Between a robot's neck and its head, one part must roll ±15° and carry the servo that turns the head. Measure from the middle of the roll axis, which runs front to back. The roll servo's output faces forward at 22.5 mm, with a 6 mm pilot and four M3 threads on a 15 mm circle. Behind, a fixed plate ends at 21.5 mm; it carries an 8 mm pin for an 8 x 16 x 5 bearing and, 12.25 mm below the axis, a 4.5 mm screw head as the roll's stop. The turning servo, 34 x 20 x 26, stands from 37 to 63 mm up, its long end to the robot's right. Four M2 threads in its lower face hold it, 13 mm to the right and 3 mm to the left of the middle, 6 mm to front and rear. The head's crossed roller bearing, 15 x 26 x 5, lies from 65.5 to 70.5 mm, held by a plate with M2 screws at ±13.5, ±9. The neck sleeve, 82 mm inside, takes M3 screws at 37 mm up, 25.5 to front and rear. Two clips for the head's cables take M3 screws 52 mm up and 6 mm to the right, one in front and one behind. Peak torque is 6 N m; 100 a year.

I mill this from one block of 6061-T6, because the roll axis and the bearing seat must stay square to each other, and a bolted stack would add its errors.

Two 6 mm ears straddle the roll servo and its plate. The front one is screwed to the output. The rear one holds the ball bearing in a 5 mm deep seat, bored from the rear, with a 1 mm lip in front of it. A bevel inside each ear's tip leads the yoke over the servo. An arc slot in the rear ear lets the stop's head travel almost 17° each way: 16° of arc, and 0.2 mm of play at its end.

Above the 5 mm web the part becomes an open cage, 35 mm over its walls, so the turning servo slides in from the side. The cage's top is 6.5 mm thick: 5 for the bearing and 1.5 for the lip under it. The walls are 3 mm. In roll, 6 N m over two walls 34 mm deep gives about 5 MPa, so stiffness and thread length set them. They also take the screws of two cable clips.

The part in OpenSCAD (millimetres):

```openscad
// Neck yoke, drawn upside down: the origin is the middle of the roll axis, -z is up on the robot, -y its front and +x its right. What is called the cage's floor here is its top on the robot.

$fn = 96;
eps = 0.01;

far = 400;  // well beyond the part
roll = [-15, 15];
overrun = 1;  // from the end of a range to the end of its slot's arc; the head's play comes on top
clear_2 = 2.4;  // ISO 273
clear_3 = 3.4;
cap = 4.5;  // ISO 4762 head of the M2.5 stop screw
pitch_3 = 0.5;
lead_in = 0.3;
n7 = 0.01;

side_gap = 1;  // between a back plate and the idler ear
inside_r = 4.5;  // milled inside corners
stop_room = 0.4;  // what a slot has over its stop screw's head
lip = 1.5;
ear_lead = [1, 2];  // the bevel that leads a yoke over its drive

// Large servo, between the ears
drive_length = 39;  // rear face to output face
pilot = 6;
pcd = 15;

// Hinge: the axis is y, the output looks along -y and the yoke hangs along -z
plate = 5;
ear = 6;
radius = 17;
web = 32;  // from the axis
web_t = 5;
idler_outside = 16;  // bearing 688
idler_width = 5;
half = (drive_length + plate + side_gap) / 2;
outer = half + ear;
sole = web + web_t;
stop_r = radius - 2.5 - cap / 2;

// Small servo, in a cage under the yoke's web
twist_width = 20;
twist_length = 26;
feet = [[13, 6], [13, -6], [-3, 6], [-3, -6]];
twist_outside = 26;  // crossed roller bearing 1505
twist_bearing_width = 5;
cage = 17.5;  // half width, along the hinge
cage_wall = 3;
cage_corner = 1;
screws = [13.5, 9];  // x, y of the retainer's four screws
screw_thread = 2;
horn = sole + twist_length;
cage_floor = horn + side_gap + lip + twist_bearing_width;

neck_core_screw = 25.5;
clip_at = [6, -52];  // x, z of the cable clips' screws


// Cutters start at the origin and go along +z.
module hole(d, depth) {
    translate([0, 0, -eps]) cylinder(d = d, h = depth + eps);
}

module bored(d, depth) {
    hole(d, depth);
    translate([0, 0, -eps])
        cylinder(r1 = d / 2 + lead_in + eps, r2 = d / 2, h = lead_in + eps);
}

module bearing_seat(outside, depth, through) {
    bored(outside - n7, depth);
    hole(outside - 3, through);
}

// Two ears on a web. Under it hangs a twist servo's cage.
module side_outline() {
    difference() {
        offset(r = -inside_r) offset(delta = inside_r) {
            difference() {
                translate([-outer, -sole])
                    square([2 * outer, sole + radius + ear_lead[1]]);
                polygon([
                    [-half, -web], [half, -web],
                    [half, radius - ear_lead[1]],
                    [half + 2 * ear_lead[0], radius + ear_lead[1]],
                    [half + 2 * ear_lead[0], far],
                    [-half - 2 * ear_lead[0], far],
                    [-half - 2 * ear_lead[0], radius + ear_lead[1]],
                    [-half, radius - ear_lead[1]]
                ]);
            }
            hull() {
                translate([-cage, -sole]) square([2 * cage, web_t / 2]);
                for (side = [-1, 1])
                    translate([side * (cage - cage_corner), -cage_floor + cage_corner])
                        circle(cage_corner);
            }
        }
        translate([0, -(sole + horn + side_gap) / 2])
            offset(r = inside_r)
                square([twist_width, twist_length + side_gap - 2 * inside_r], center = true);
    }
}

// A round end at the origin on a bar as wide as itself.
module front_outline() {
    circle(radius);
    translate([-radius, -cage_floor - eps]) square([2 * radius, cage_floor + eps]);
}

module flange_holes() {
    translate([0, -outer, 0]) rotate([-90, 0, 0]) {
        bored(pilot, ear + eps);
        for (a = [45:90:315])
            rotate(a) translate([pcd / 2, 0, 0]) hole(clear_3, ear + eps);
    }
}

module twist_holes() {
    translate([0, 0, -cage_floor]) {
        bearing_seat(twist_outside, twist_bearing_width, twist_bearing_width + 2 * lip);
        for (x = [-1, 1], y = [-1, 1])
            translate([x * screws[0], y * screws[1], 0])
                hole(screw_thread, twist_bearing_width + lip + eps);
    }
    for (at = feet)
        translate([at[0], at[1], -sole]) hole(clear_2, web_t + eps);
}

module core_screw_holes() {
    for (side = [-1, 1])
        translate([0, side * neck_core_screw, -sole]) {
            hole(3, 7);
            hole(3 - pitch_3, 7 + 3 * pitch_3);
        }
}

module clip_holes() {
    for (side = [-1, 1])
        translate([clip_at[0], side * cage, clip_at[1]])
            rotate([side * 90, 0, 0]) hole(3, cage_wall + eps);
}

// The way of the stop screw's head through the idler ear.
module stop_slot() {
    w = cap + stop_room;
    start = 90 - roll[1] - overrun;
    end = 90 - roll[0] + overrun;
    h = ear + 2 * eps;
    translate([0, outer + eps, 0]) rotate([90, 0, 0]) {
        rotate(start) rotate_extrude(angle = end - start)
            translate([stop_r - w / 2, 0]) square([w, h]);
        for (a = [start, end])
            rotate(a) translate([stop_r, 0, 0]) cylinder(d = w, h = h);
    }
}

module neck_yoke() {
    difference() {
        intersection() {
            rotate([90, 0, 90])
                linear_extrude(height = 2 * far, center = true) side_outline();
            rotate([90, 0, 0])
                linear_extrude(height = 2 * far, center = true) front_outline();
        }
        flange_holes();
        translate([0, outer, 0]) rotate([90, 0, 0])
            bearing_seat(idler_outside, idler_width, ear + eps);
        twist_holes();
        core_screw_holes();
        clip_holes();
        stop_slot();
    }
}

neck_yoke();
```
